Design the cover for the back of a motorised prosthetic hand; it protects the electronics from knocks and must come off for service. Take x from the wrist face toward the fingers, y toward the palm and z toward the index side, from the wrist's axis. The chassis has a flat back at y = −14.5 and is about 44 mm wide at the wrist and 80 mm at the knuckles. At both ends it rises close under the hand's outer surface and closes the back there: a wrist flange over x 0 to 8 lies 2.2 mm under that surface, and a bar that carries the knuckles lies 0.5 mm under it. The bar's near face curves from about x = 78 on the little finger's side to 89 in the middle. Three M2 screws come through the chassis from the palm at (x, z) = (83, 18.5), (80.5, 0.3) and (13, −11), and end at y = −17.2. A circuit board covers x 20 to 64 and z −19 to 23, with its outer face at y = −16.2 and a push button at (52, 2). An oval rubber membrane, 27 × 18 mm and centred on (56, 2), works that button. A rubber palm cover ends at y = −5.4 along both sides. The yearly need is 400.

A thin, tough shell suits PC-ABS, moulded with a 1.7 mm wall that follows the rounded back of the hand. Its side edges stop at y = −6.6. That is behind the hand's widest line, so the cover draws straight out of its mould without side cores, and it leaves a 1.2 mm seam to the rubber.

The screws come from the palm, so the back shows no heads. Three bosses, about 6 mm across, stand on the chassis at y = −14.5. Each has a 3 mm hole for a melted-in M2 insert 3 mm long, which survives repeated opening better than threads cut in plastic. Insert and screw need a hole only 3.4 mm deep, and at (83, 18.5) that leaves about 2 mm to the outer face. At the other two it would leave solid plastic, about 5 mm at (13, −11) and 3.7 mm at (80.5, 0.3), against a wall of 1.7 mm, and the back would show sink marks there. These two holes therefore go 6.2 and 5.3 mm deep, which leaves about 2 mm there too.

The membrane lies in an oval recess 0.6 mm deep with 0.2 mm of room round it. That leaves 1.1 mm of floor to bond it to. A 10 mm hole over the button lets the membrane's plunger through.

CAD program (CadQuery, mm):

```python
"""Back cover."""

import math
import cadquery as cq

PALM_ROWS = [(-2, -23.8, 23.8, -23.8, 23.4, 2, 2, 0), (6, -24.5, 22.5, -25.2, 27, 2.1, 2.2, 0), (18, -24.8, 19.6, -29.5, 35, 2.3, 3, 1), (30, -24.8, 17.5, -32.5, 38.5, 2.5, 4.5, 2.5),
             (45, -24.3, 16, -35, 40, 2.7, 5.5, 3.5), (60, -23.3, 15, -37, 41.5, 2.9, 6, 4.5), (78, -21.8, 14.7, -39.8, 42.5, 3.1, 6, 5), (99, -20, 14.6, -42, 43, 3.3, 6, 5)]
PALM_EDGE = [(-50, 72.5), (-30, 79.6), (-10, 85.6), (9, 88.4), (28, 87.4), (50, 86)]  # (z, x) of the covers' upper edge
BACK_WALL = 1.7
SEAM_Y = -6
SEAM = 1.2
FLOOR_Y = -14.5
COVER_SCREWS = [(83, 18.5), (80.5, 0.3), (13, -11)]
INSERT_HOLES = [3.4, 5.3, 6.2]  # their depths leave about 2 mm to the outer face, against sink marks
BUTTON, MEMBRANE, MEMBRANE_SIZE = (52, 2), (56, 2), (27, 18)


def along_y(start):
    """A workplane for sketches in (z, x), lengths in y."""
    return cq.Workplane("ZX", origin=(0, start, 0))


def swapped(places):
    return [(b, a) for a, b in places]


def even(rows, count, sizes=5):
    """Rows at even steps, on curves through the given ones that never overshoot."""
    steps = [math.hypot(b[0] - a[0], max(abs(v - u) for u, v in zip(a[1:sizes], b[1:sizes]))) for a, b in zip(rows, rows[1:])]
    rates = [[(v - u) / h for u, v in zip(a, b)] for a, b, h in zip(rows, rows[1:], steps)]
    slopes = [rates[0], *([2 * p * q / (p + q) if p * q > 0 else 0 for p, q in zip(a, b)] for a, b in zip(rates, rates[1:])), rates[-1]]
    out = []
    for i in range(count):
        s, k = i * sum(steps) / (count - 1), 0
        while k < len(steps) - 1 and s > steps[k]:
            s, k = s - steps[k], k + 1
        t, h = s / steps[k], steps[k]
        out.append([(1 + 2 * t) * (1 - t) ** 2 * a + t * (1 - t) ** 2 * h * p + t * t * (3 - 2 * t) * b + t * t * (t - 1) * h * q
                    for a, b, p, q in zip(rows[k], rows[k + 1], slopes[k], slopes[k + 1])])
    return out


def oval(below, above, count):
    """Points (u, v) round a unit section; fullness 2 is a circle and 6 nearly a square, below and above u = 0."""
    for k in range(count):
        angle = math.radians(180 + 360 * (k + 0.5) / count)
        u, v = math.cos(angle), math.sin(angle)
        full = above if u > 0 else below
        size = (abs(u) ** full + abs(v) ** full) ** (1 / full)
        yield u / size, v / size


def section(x, y0, y1, z0, z1, below=2, above=2, arch=0, count=20):
    return [cq.Vector(x, (y0 + y1 + u * (y1 - y0)) / 2 + arch * v * v, (z0 + z1 + v * (z1 - z0)) / 2) for u, v in oval(below, above, count)]


def inset(rings, depth):
    """Moves each point within its section until it lies that depth under the surface."""
    out = []
    for i, ring in enumerate(rings):
        middle = sum(ring, cq.Vector()) * (1 / len(ring))
        normal = (ring[0] - middle).cross(ring[len(ring) // 4] - middle).normalized()
        moved = []
        for k, point in enumerate(ring):
            around = ring[(k + 1) % len(ring)] - ring[k - 1]
            along = rings[min(i + 1, len(rings) - 1)][k] - rings[max(i - 1, 0)][k]
            inward = normal.cross(around).normalized()
            moved.append(point + inward * (depth / max(abs(inward.dot(along.cross(around).normalized())), 0.5)))
        out.append(moved)
    return out


def hoop(ring):
    """Two splines that close smoothly through the points."""
    count, edges = len(ring), []
    for first, last in ((0, count // 2), (count // 2, count)):
        ways = [((ring[(k + 1) % count] - ring[k - 1]) * 8 - (ring[(k + 2) % count] - ring[k - 2])) * (1 / 12) for k in (first % count, last % count)]
        edges.append(cq.Edge.makeSpline([ring[k % count] for k in range(first, last + 1)], tangents=ways, parameters=list(range(last - first + 1)), scale=False))
    return cq.Wire.assembleEdges(edges)


def palm_skin(wall=0):
    rings = [section(*row, count=44) for row in even(PALM_ROWS, 16)]
    return cq.Workplane(obj=cq.Solid.makeLoft([hoop(ring) for ring in (inset(rings, wall) if wall else rings)]))


posts = along_y(-30).pushPoints(swapped(COVER_SCREWS)).circle(6.1 / 2).extrude(FLOOR_Y + 30, taper=1)
room = palm_skin(BACK_WALL).cut(posts)

recess = (
    along_y(-30)
    .pushPoints(swapped([MEMBRANE]))
    .ellipse(MEMBRANE_SIZE[1] / 2 + 0.2, MEMBRANE_SIZE[0] / 2 + 0.2)
    .extrude(15)
    .cut(palm_skin(0.6))
)

below_edge = (
    along_y(-30)
    .spline(PALM_EDGE)
    .lineTo(50, 0.1)
    .lineTo(-50, 0.1)
    .close()
    .extrude(SEAM_Y - SEAM / 2 + 30)
)

part = palm_skin().intersect(below_edge).cut(room).cut(recess)
part = part.cut(along_y(-30).pushPoints(swapped([BUTTON])).circle(10 / 2).extrude(15))
for place, depth in zip(swapped(COVER_SCREWS), INSERT_HOLES):
    part = part.cut(along_y(FLOOR_Y - depth).pushPoints([place]).circle(3 / 2).extrude(depth))

result = part
```
